This is the moving handle of a scissor-held eyelash curler. A finger pulls it, and its other end lifts a sliding pod. The datum is the pivot axis, with d forward and z up, curler open.

- It turns on a 2 mm pin between two ears 6.0 mm apart.
- It carries a loose 2 × 5 mm drive pin at d −14.8, z −2.5, which lifts the pod 5.1 mm in a 19.5° swing.
- The drive pin runs in two legs of the pod, 2.2 mm apart at their narrowest, whose front ends lie at d −12.3. Their slots for the pin rise 20° toward the front.
- The finger is up to 16 mm thick and pulls about 45 mm from the pivot.
- The fixed handle's front edge runs from d −4.7, z −13 to d −2, z −56. The two handles should meet about 4° after the pod has closed.
- They meet at 6 N of pull; a hard grip reaches 50 N.
- Yearly need: 200,000.

A pull of 6 N at 45 mm puts 6 × 45 / 15 = 18 N square to the short end at the drive pin. With the pod closed, the sloping slots push back at 20 + 9.75 = 29.75° to that, so the pin carries 18 / cos 29.75° = 21 N, and 10 N of it runs along the short end. Any further grip passes straight into the fixed handle, so the short end is sized for 21 N.

That end must fit between the pod's legs, so it is 2 mm thick from 10.5 mm behind the pivot to its tip. At the step it is 6 mm high: 18 × 4.3 mm on a 2 × 6 mm section gives about 6 MPa, and the 10 N along it adds 0.9 MPa, which ABS carries easily.

The rest is 4.4 mm thick, with edges rounded to 1 mm for the fingers and an opening that passes about 19 mm. Raised faces at the pivot bring the width to 5.7 mm, which leaves about 0.17 mm to each ear.

The pivot hole is 2.2 mm and the drive pin's hole 2.1 mm, so both pins turn freely. The piece is injection moulded in two halves that part on its middle plane, with both holes along the pull.

The part in CadQuery (millimetres):

```python
"""Lever."""

from math import cos, radians, sin, tan
import cadquery as cq

SIDE = cq.Plane((0, 0, 0), xDir=(0, -1, 0), normal=(-1, 0, 0))  # d, z
FAR = 80  # cutters run this far
PLAY = 0.2
GAP = 0.1
EAR_R = 4
SLOT_W = 5.5
HANDLE_T, HANDLE_R, TIP_R = 4.4, 1, 2
LEVER = [[(-3, 3.3), (1, 4.2), (6.3, 1.7), (15, -4.2), (25, -12), (34, -20), (41, -28.3), (44.5, -38),
          (44.8, -46), (43, -55)],
         [(43, -55), (38, -54), (31, -51.5), (24.5, -50.2), (19, -46.3), (15.5, -36.5), (15, -28), (14.7, -20),
          (12.7, -14.3), (9.3, -10.3), (4.3, -7), (-3, -4.2)]]
LEVER_EYE = [[(22.5, -18.8), (27.7, -20.3), (33, -24.3), (37.5, -30.3), (40, -38), (39.2, -44), (36.5, -48.7)],
             [(36.5, -48.7), (30, -48), (25, -46.2), (21.3, -42.3), (19.6, -34), (19.7, -25), (22.5, -18.8)]]
SCOOP_R, SCOOP_L, SCOOP_START, SCOOP_SLOPE = 5, 12, 3.5, 8  # the hollow on each side, from the loop's tip into its eye
SWING = 19.5  # takes up the pins' play and sinks the jaw a quarter of a millimetre into the pad
NOSE_ARM, NOSE_R, NOSE_T, NOSE_ROOT = 15, 2.6, 2, 10.5
PIVOT_PIN = (2, 10)
DRIVE_PIN = (2, 5)
NOSE = (-NOSE_ARM * cos(radians(SWING / 2)), -NOSE_ARM * sin(radians(SWING / 2)))


def at(x, d, z):
    return x, -d, z


def ends(edge):
    """The curve parameters at an edge's start and end."""
    curve = edge._geomAdaptor()
    return curve.FirstParameter(), curve.LastParameter()


def touch(edge, other, corner, radius):
    """Where a circle that rolls along the right of edge, away from the corner, last touches other."""
    inner = sum(ends(edge)) / 2
    for _ in range(50):
        u = (corner + inner) / 2
        normal = edge.tangentAt(u, mode="parameter").cross(cq.Vector(0, 0, 1)).normalized()
        centre = edge.positionAt(u, mode="parameter") + normal * radius
        if cq.Vertex.makeVertex(*centre.toTuple()).distance(other) < radius:
            corner = u
        else:
            inner = u
    return inner


def round_corner(first, second, radius):
    """Two edges of a clockwise outline, trimmed, and the arc between them."""
    (start, corner_1), (corner_2, end) = ends(first), ends(second)
    u, v = touch(first, second, corner_1, radius), touch(second, first, corner_2, radius)
    first, second = first.trim(start, u), second.trim(v, end)
    tangent = first.tangentAt(u, mode="parameter")
    return first, cq.Edge.makeTangentArc(first.endPoint(), tangent, second.startPoint()), second


def finger_loop(outline, eye):
    """A leaf-shaped handle with rounded edges."""
    upper, lower = [cq.Edge.makeSpline([cq.Vector(*point) for point in side]) for side in outline]
    upper, tip_arc, lower = round_corner(upper, lower, TIP_R)
    root = cq.Edge.makeLine(lower.endPoint(), upper.startPoint())
    leaf = cq.Wire.assembleEdges([upper, tip_arc, lower, root])

    outer, inner = [cq.Edge.makeSpline([cq.Vector(*point) for point in side]) for side in eye]
    outer, low_arc, inner = round_corner(outer, inner, TIP_R)
    inner, high_arc, outer = round_corner(inner, outer, TIP_R)
    opening = cq.Wire.assembleEdges([outer, low_arc, inner, high_arc])

    loop = (
        cq.Workplane(SIDE)
        .add(cq.Face.makeFromWires(leaf, [opening]).moved(cq.Location(SIDE)))
        .extrude(HANDLE_T / 2, both=True)
        .faces("<X or >X")
        .edges("not %LINE")
        .fillet(HANDLE_R)
    )
    tip, far_end = cq.Vector(at(0, *outline[0][-1])), cq.Vector(at(0, *eye[0][0]))
    way = (cq.Vector(at(0, *eye[0][-1])) - tip).normalized() + (far_end - tip).normalized()
    way = way.normalized()
    for side in (cq.Vector(-1, 0, 0), cq.Vector(1, 0, 0)):
        start = tip + way * SCOOP_START + side * (HANDLE_T / 2 + SCOOP_R)
        slope = way - side * tan(radians(SCOOP_SLOPE))
        loop = loop.cut(cq.Workplane(obj=cq.Solid.makeCylinder(SCOOP_R, SCOOP_L, start, slope)))
    return loop


# nose
top, low = (NOSE[0], NOSE[1] + NOSE_R), (NOSE[0], NOSE[1] - NOSE_R)
nose = (
    cq.Workplane(SIDE)
    .moveTo(*low)
    .lineTo(*LEVER[1][-1])
    .lineTo(*LEVER[0][0])
    .lineTo(*top)
    .threePointArc((NOSE[0] - NOSE_R, NOSE[1]), low)
    .close()
    .extrude(HANDLE_T / 2, both=True)
)
for side in (-1, 1):
    cheek = cq.Workplane("XY").box(FAR, FAR, FAR).translate(at(side * (NOSE_T + FAR) / 2, -NOSE_ROOT - FAR / 2, 0))
    nose = nose.cut(cheek)

result = (
    nose.union(finger_loop(LEVER, LEVER_EYE))
    .union(cq.Workplane(SIDE).cylinder(SLOT_W + PLAY, EAR_R - 1.2))  # thrust faces
    .cut(cq.Workplane(SIDE).cylinder(FAR, (PIVOT_PIN[0] + PLAY) / 2))
    # the ISO 2338 pin turns freely; the fixed part's walls, beside the pod's legs, keep it in
    .cut(cq.Workplane(SIDE).pushPoints([NOSE]).cylinder(FAR, (DRIVE_PIN[0] + GAP) / 2))
)
```
